- Cables to a robot's wrist pass through the middle of its forearm-roll reducer. This part keeps them off everything that spins there, and turns with the forearm by ±200°.
- Datum: the front face of the forearm's inner web; depths count back toward the elbow.
- The web is 7 mm thick with a 30 mm hole. Behind it the reducer's output has twelve M3 threads on a 40 mm circle. The screws that join forearm and output pass through this part first.
- The reducer's input and its pulley have a 19 mm bore, which ends at depth 65.5, and run at up to 4,600 rpm. Screw heads on the pulley reach depth 68.5.
- A fixed shield with a 20 mm hole lies from depth 70.5 to 72.5. The loose cables lie beyond it.
- Four 4 mm cables and a 2.5 mm wire go through, threaded with 8 × 6 mm plugs on their ends.
- In front of the web there is room for 48 mm across.
- 400 a year.

Everything here is a trade between cable room and running clearance inside a 19 mm bore. A tube 17.5 mm outside and 15 mm inside leaves 0.75 mm all round to the spinning parts, with a 1.25 mm wall. That wall carries only the cables' rubbing, so 6061 turned from bar is enough.

The tube is 76 mm long. It passes the pulley and the shield's hole and ends 3.5 mm behind the shield, so a cable cannot reach the pulley.

A flange 47 mm across and 2.5 mm thick lies on the web, under the heads of the twelve output screws. These hold the shaft as well, so it needs no fixing of its own. Its holes are 3.4 mm. The front mouth is bevelled by 1.5 mm and the rear one by 0.5 mm, because the cables twist and bend there.

CAD program (build123d, mm):

```python
"""J4 hollow shaft."""

import math
from types import SimpleNamespace as Sizes
from build123d import *

LEAD_IN = 0.5
CLEAR = {3: 3.4, 4: 4.5, 5: 5.5, 6: 6.6}
FLOOR = Plane.XY


def circle_of(d, count, start=0, at=(0, 0)):
    return [polar(d / 2, start + 360 * k / count, at) for k in range(count)]


def polar(r, angle, at=(0, 0)):
    return at[0] + r * math.cos(math.radians(angle)), at[1] + r * math.sin(math.radians(angle))


R4 = Sizes(name="strain wave reducer, sealed hollow unit 17, 50 to 1, 16 N m, bore 19", ratio=50, grams=(700, 150, 150), od=80, flange=7, pcd=74, n=12, m=3, body=64, nose=9, back=28.5,
           out_d=54, out_z=13, out_pcd=40, out_n=12, out_m=3, shaft=24, bore=19, end=41.5, hub=32, hub_pcd=25.5)
J4_SHAFT = Sizes(on=R4, flange=47, t=2.5, d=17.5, bore=15, length=76)
J4_SEAT = 68
J4_BELT = 34
R4.hub_face = J4_SEAT + R4.flange - R4.end - J4_BELT


def rods(plane, points, d, start, end, mode=Mode.ADD):
    add([Solid.make_cylinder(d / 2, abs(end - start), Plane(plane.from_local_coords((*p, min(start, end))), plane.x_dir, plane.z_dir)) for p in points], mode=mode)


def holes(plane, points, d, start, end):
    rods(plane, points, d, start, end, Mode.SUBTRACT)


def turned(profile):
    """A body of revolution about z through (radius, z)."""
    return Solid.revolve(Face(Wire.make_polygon([(r, 0, z) for r, z in profile])), 360, Axis.Z)


def shaft_profile(shaft):
    bore, tube = shaft.bore / 2, shaft.d / 2
    return [(bore + 1.5, shaft.t), (shaft.flange / 2, shaft.t), (shaft.flange / 2, 0), (tube, 0), (tube, 0.4 - shaft.length), (tube - 0.4, -shaft.length), (bore + LEAD_IN, -shaft.length), (bore, LEAD_IN - shaft.length), (bore, shaft.t - 1.5)]


shaft = J4_SHAFT

with BuildPart() as tube:
    add(turned(shaft_profile(shaft)))
    holes(FLOOR, circle_of(shaft.on.out_pcd, shaft.on.out_n), CLEAR[shaft.on.out_m], 0, shaft.t)

result = tube.part
```
